Please design the link between two crossed servo joints in a robot's hip. Two of these parts stand back to back, one turned a quarter turn, and together set the axes 44 mm apart. Each therefore reaches from its own axis to a joining face at 22 mm.

On the axis sit two discs, 20 mm across, whose outer faces are 25 mm either side of the middle. Each has four M2 threads on a 14 mm circle. The undriven disc, the idler, floats 0.4 mm each way along the axis: it is pushed in while the link slides on, and its four screws then draw it out to the link. The driven disc, the horn, stays put. It also has a central screw with a 5.6 mm head, which is fitted after the link. The servo case between the discs is 20 mm wide, and its nose reaches 10 mm past the axis towards the joining face. The link turns up to 90° each way.

The foot pushes up with 17.7 N, 94 mm from the first axis. A stalled servo gives 1.8 N m. The yearly need is 12.

A U that spans both discs keeps the servo's shaft from being bent. At the first axis the foot's load gives 17.7 N × 94 mm = 1.66 N m, which the two flanges, 52 mm between centres, take as 32 N each. Aluminium 5052 of 2 mm does this in little space and bends cold at an inside radius of 2 mm. Laser cutting and two bends need no tooling for 12 pieces.

The flanges are 24 mm wide with round ends. At stall, the driven disc's four screws carry 1.8 / (4 × 0.007) = 64 N each, so their holes are a close 2.2 mm. The 5.8 mm centre hole fits over the central screw's head, which centres the link.

Four 3.4 mm holes on a 13 mm square join the webs. The square maps onto itself at a quarter turn and fits the 24 x 24 mm where the webs overlap, so one pattern serves both places. The web also has two spare 2.4 mm holes.

The model, in FreeCAD:

```python
"""Hip bracket."""

import math
import FreeCAD as App
import Part
from FreeCAD import Vector

SPAN = 25  # from the middle to the inside of a fork: the horn locates it, and the idler floats out to meet it
DISC_HOLES = [(7, 0), (0, 7), (-7, 0), (0, -7)]
CENTRE_FIT = 5.8
M2_CLOSE = 2.2
M2_CLEAR = 2.4
M3_CLEAR = 3.4
SHEET_EDGE = 0.3
HIP_LENGTH = 44
HIP_T, HIP_WIDTH = 2, 24
HIP_BOLTS = [(y, z) for y in (-6.5, 6.5) for z in (-6.5, 6.5)]
HIP_SPARE_HOLES = [(0, -17), (0, 17)]


def u_section(web, end, half, t):
    """Side view of a U from its flanges' end to the outside of its web, bent at one thickness."""
    x, z = web - 2 * t, half - t  # centre of the upper bend

    def line(a, b):
        return Part.LineSegment(Vector(a[0], 0, a[1]), Vector(b[0], 0, b[1])).toShape()

    def bend(r, side):
        d = r * math.sqrt(0.5)
        return Part.Arc(
            Vector(x, 0, side * (z + r)),
            Vector(x + d, 0, side * (z + d)),
            Vector(x + r, 0, side * z),
        ).toShape()

    return Part.Face(Part.Wire([
        line((end, half + t), (x, half + t)),
        bend(2 * t, 1),
        line((web, z), (web, -z)),
        bend(2 * t, -1),
        line((x, -half - t), (end, -half - t)),
        line((end, -half - t), (end, -half)),
        line((end, -half), (x, -half)),
        bend(t, -1),
        line((web - t, -z), (web - t, z)),
        bend(t, 1),
        line((x, half), (end, half)),
        line((end, half), (end, half + t)),
    ]))


def mouth_edges(fork, half):
    """The edges at the mouth of a fork whose jaws lie half to each side along Z."""
    return [
        e for e in fork.Edges
        if e.CenterOfMass.x < 0 and all(abs(abs(v.Z) - half) < 0.01 for v in e.Vertexes)
    ]


web, radius = HIP_LENGTH / 2, HIP_WIDTH / 2

# The U runs 1 mm past the outline at the mouth and the sides, and the outline 1 mm past the web
section = u_section(web, -radius - 1, SPAN, HIP_T)
section.translate(Vector(0, -radius - 1, 0))
bracket = section.extrude(Vector(0, 2 * (radius + 1), 0))

outline = Part.Wire([
    Part.Arc(Vector(0, radius, 0), Vector(-radius, 0, 0), Vector(0, -radius, 0)).toShape(),
    Part.LineSegment(Vector(0, -radius, 0), Vector(web + 1, -radius, 0)).toShape(),
    Part.LineSegment(Vector(web + 1, -radius, 0), Vector(web + 1, radius, 0)).toShape(),
    Part.LineSegment(Vector(web + 1, radius, 0), Vector(0, radius, 0)).toShape(),
])
outline.translate(Vector(0, 0, -2 * SPAN))
bracket = bracket.common(Part.Face(outline).extrude(Vector(0, 0, 4 * SPAN)))

# The chamfer follows the tangent edges all the way round the inside of the U
bracket = bracket.makeChamfer(SHEET_EDGE, mouth_edges(bracket, SPAN))

holes = [Part.makeCylinder(CENTRE_FIT / 2, 4 * SPAN, Vector(0, 0, -2 * SPAN))]
for x, y in DISC_HOLES:
    holes.append(Part.makeCylinder(M2_CLOSE / 2, 4 * SPAN, Vector(x, y, -2 * SPAN)))
for places, diameter in ((HIP_BOLTS, M3_CLEAR), (HIP_SPARE_HOLES, M2_CLEAR)):
    for y, z in places:
        holes.append(Part.makeCylinder(
            diameter / 2, 3 * HIP_T, Vector(web - 2 * HIP_T, y, z), Vector(1, 0, 0)))

result = bracket.cut(holes)
Part.show(result)
```
